A single bolt holds a clutch on the lower end of an engine's crankshaft. I need the washer under its head.

The bolt is 7/16-20 UNF (11.11 mm), its head 16 across flats, tightened to 68 N m. The washer bears on the end of the clutch's hub, a ring 35 outside and 25.4 inside. The shaft ends about 22 short of that face, so nothing supports the washer in the middle. Around it is a recess 48 in diameter that does not turn; the washer turns with the shaft at 3200 rpm.

If the washer dishes, the bolt loses its preload and the clutch works loose. Damp and dust. 200 a year.

The bolt's preload is 68 N m / (0.2 × 11.11 mm) = 30.6 kN, and the washer has to carry it across an open bore. Thickness is therefore the size that matters.

Between the mean radius of the head, 6.9, and that of the hub's ring, 15.1, the lever is 8.2. An S355 washer 8 thick yields right through at about 2π × 355 × 8²/4 × (20 − 5.75) / 8.2 = 62 kN, twice the preload. At 5 thick it would be 24 kN, and the washer would dish.

It is 40 across: it covers the hub's whole ring and leaves 4 all round in the recess. The bore of 11.5 keeps it close to centre on the bolt. It is laser-cut from plate, tumbled to take off the burr, so that it lies flat, and zinc-plated.

CAD program (CadQuery, mm):

```python
"""Crank washer."""

import cadquery as cq

CRANK_WASHER_D, CRANK_WASHER_BORE, CRANK_WASHER_T = 40, 11.5, 8  # it bridges the clutch's bore under the bolt's full preload

result = (
    cq.Workplane("XY")
    .circle(CRANK_WASHER_D / 2)
    .circle(CRANK_WASHER_BORE / 2)
    .extrude(CRANK_WASHER_T)
)
```
